- Front ring of a centrifugal fan wheel: it joins the blades and leads the air from the inlet into them.
- Datum: the wheel's axis and the plane of the blades' upper edges.
- Blades: nine, of weldable aluminium, flat on top from radius 128.7 to 174.8 mm. Each has a peg 4.6 × 2 mm, 1.5 mm high, at radius 150.2 mm.
- Fixed inlet ring: its neck, 215 mm outside, comes down to 14.3 mm above the datum plane. It must overlap the shroud without touching; keep 2 mm of running gap or more. The ring's flange is 43.5 mm above the plane.
- The wheel is lifted out through a 365 mm opening.
- Speed: 1500 rpm at most, day and night.
- Make 600 a year.

The air arrives along the axis and leaves outward, so the shroud is a bell: a flat rim for the blades, a 15 mm radius, and a short neck round the inlet ring.

A round form in these numbers suits spinning, over a simple former. Aluminium 5052-H32, 1.5 mm thick, takes the radius and welds to the blades. It is also light on the motor's bearings. Its own spin stresses it by only 2680 kg/m³ × (27.9 m/s)² = 2 MPa.

- **Rim:** 355 mm across, which passes the opening with 5 mm all round. It is flat from radius 125.5 mm, so the blades' straight edges touch it over their full length.
- **Neck:** it ends 19.7 mm above the blades, and the inlet ring dips 5.5 mm into it. The lip is 220 mm across, which leaves a gap of (220 − 215) / 2 = 2.5 mm and keeps the leak back to the inlet small.
- **Holes:** nine of 5.1 mm, drilled after spinning. The blades' pegs, 5.0 mm across corners, centre the shroud in them.

The part in FreeCAD (millimetres):

```python
"""Shroud."""

import math

import FreeCAD as App
import Part
from FreeCAD import Vector

MEDIUM = 1.5
THICK = 2
WHEEL_D = 355
BLADES = 9
BLADE_R = 260
BLADE_CENTRE = 154
PEG_ARC = (30, 31)
PEG_HOLE = 5.1
EYE_D, SHROUD_R, SHROUD_H = 221, 15, 19
BELL_LIP = 0.5

Z = Vector(0, 0, 1)


def punches(places, d):
    """What a hole takes out of the sheet at each peg's place."""
    return [Part.makeCylinder(d / 2, 10, p - Z * 5) for p in places]


def arc(centre, radius, start, end):
    """An arc in the XZ plane, between two angles in radians from +x."""
    points = [centre + Vector(radius * math.cos(a), 0, radius * math.sin(a)) for a in (start, (start + end) / 2, end)]
    return Part.Arc(*points).toShape()


def bell(throat, outside, radius, height):
    """A spun bell mouth: a flat rim on z = 0 that curves up into a neck, whose bottom is cut out."""
    r, t = throat / 2, MEDIUM
    lip = r - BELL_LIP
    mouth = Vector(r + radius, 0, radius)
    curl = Vector(r - 2 * t, 0, height - 2 * t)

    def side(offset):
        """One side of the sheet, from the rim to the lip."""
        bend = 2 * t + offset
        lip_angle = math.acos((lip - curl.x) / bend)
        return [
            Part.makeLine(Vector(outside / 2, 0, offset), Vector(mouth.x, 0, offset)),
            arc(mouth, radius - offset, 1.5 * math.pi, math.pi),
            Part.makeLine(Vector(r + offset, 0, mouth.z), Vector(r + offset, 0, curl.z)),
            arc(curl, bend, 0, lip_angle),
        ], Vector(lip, 0, curl.z + bend * math.sin(lip_angle))

    air, air_end = side(0)
    back, back_end = side(t)
    rim = Part.makeLine(Vector(outside / 2, 0, 0), Vector(outside / 2, 0, t))
    edge = Part.makeLine(air_end, back_end)
    profile = Part.Wire(air + [edge] + back[::-1] + [rim])
    return Part.Face(profile).revolve(Vector(0, 0, 0), Z, 360)


peg = Vector(-BLADE_CENTRE, 0, 0) + App.Rotation(Z, sum(PEG_ARC) / 2).multVec(Vector(BLADE_R + THICK / 2, 0, 0))
PEGS = [App.Rotation(Z, i * 360 / BLADES).multVec(peg) for i in range(BLADES)]

shroud = bell(EYE_D, WHEEL_D, SHROUD_R, SHROUD_H)
shroud = shroud.cut(punches(PEGS, PEG_HOLE))

result = shroud
Part.show(result)
```
